Please design the front top shaft of a four-chain pallet hoist. Positions are from the tower's middle.

- Bearings for a 60 mm shaft, centred at ±511, held by grub screws.
- Lift sprockets, teeth at ±600 and 16 mm wide, cross-pinned at ±577.5. Each has 17 teeth, and one end of its cross hole points at a tooth gap.
- A twin link sprocket, centred at +432, pinned at +392, driven from the rear shaft.
- A brake hub, pinned at -323.

All hubs have 60 mm bores and 16 mm cross pins. The tower's posts leave ±630.

On average each lift chain pulls 4.2 kN down on a radius of 69 mm; the link chain pulls 9 kN level. If the front brake holds the full load alone, 877 N m pass between brake and link sprocket. Both lift sprockets must stand tooth to tooth, or the carriage hangs askew.

Wet hall, 12 a year.

Every bore is 60 mm, so the shaft can be one plain bar: 60 mm stainless 304, bought ground to h8 and sawn to 1,232 mm. It ends 8 mm past the sprockets' teeth and 14 mm short of the posts. Nothing has to be turned.

Four 16 mm holes go straight through, 38.5, 293, 1,008 and 1,193.5 mm from the left end. They are drilled in line in one jig. That sets the two lift sprockets tooth to tooth, provided that both are put on the same way round: with 17 teeth, a sprocket pinned half a turn round stands half a tooth out, which is 12.7 mm of chain. So the gap end of each sprocket's hole is marked, and both marks go to the same side of the shaft. Each pin also fixes its hub along the shaft.

The worst place is the link sprocket's hole. The link chain bends it with about 630 N m and the lift chains with 4.2 kN x 89 mm = 370 N m, together 730 N m. On the 11,600 mm³ left by the hole that is 63 MPa. With 27 MPa of torsion the equivalent stress is about 80 MPa, against a yield of 215.

But the shaft turns under load, and the hole's edge about doubles the bending stress, to some 125 MPa up and down in each turn. Half of 304's tensile strength of 515 MPa, less 20% for the shaft's size and 15% for the drilled surface, leaves 175 MPa. The hole holds by 1.4, and pitting in the wet hall would lower that, so its edges are rounded and polished.

CAD program (CadQuery, mm):

```python
"""Front hoist shaft, along Z from its left end; the tower's middle lies at Z = 616."""

import cadquery as cq

SIDES = (-1, 1)
HOIST_PIN_D = 16  # ISO 8740, grooved
DUPLEX = 31.88  # between the rows of a 16B-2 chain
UCF212_FLANGE = 20
LIFT_SPROCKET_L = 45
LINK_SPROCKET_L, LINK_SPROCKET_ROWS = 80, 2


def hub_offset(length, rows=1):
    """From the teeth to the set screw or cross pin."""
    return (length + round((rows - 1) * DUPLEX)) / 2


LIFT_X = 600
LINK_X = 448
HANGER_X = 540
HOIST_D, HOIST_END_X = 60, 616
BRAKE_SPACER_L = 60
SHAFT_BRAKE_X = UCF212_FLANGE + BRAKE_SPACER_L - HANGER_X
BRAKE_HUB_Z, BRAKE_HUB_L = 22, 140
BRAKE_PIN_Z = BRAKE_HUB_Z + BRAKE_HUB_L - 25
HOIST_PIN_X = (
    *(s * (LIFT_X - hub_offset(LIFT_SPROCKET_L)) for s in SIDES),
    LINK_X - hub_offset(LINK_SPROCKET_L, LINK_SPROCKET_ROWS),
)
FRONT_HOIST_PINS = sorted(HOIST_END_X + x for x in (*HOIST_PIN_X, SHAFT_BRAKE_X + BRAKE_PIN_Z))


def pin_holes(pin_d, *places):
    """The sections of holes along X, through the Z axis."""
    return cq.Workplane("YZ").pushPoints([(0, z) for z in places]).circle(pin_d / 2)


d = HOIST_D
length = 2 * HOIST_END_X
places = FRONT_HOIST_PINS

result = (
    cq.Workplane("XY")
    .circle(d / 2)
    .extrude(length)
    .rotate((0, 0, 0), (0, 0, 1), 90)
    .cut(pin_holes(HOIST_PIN_D, *places).extrude(d, both=True))  # drawn sharp; the edges are rounded and polished by hand
)
```
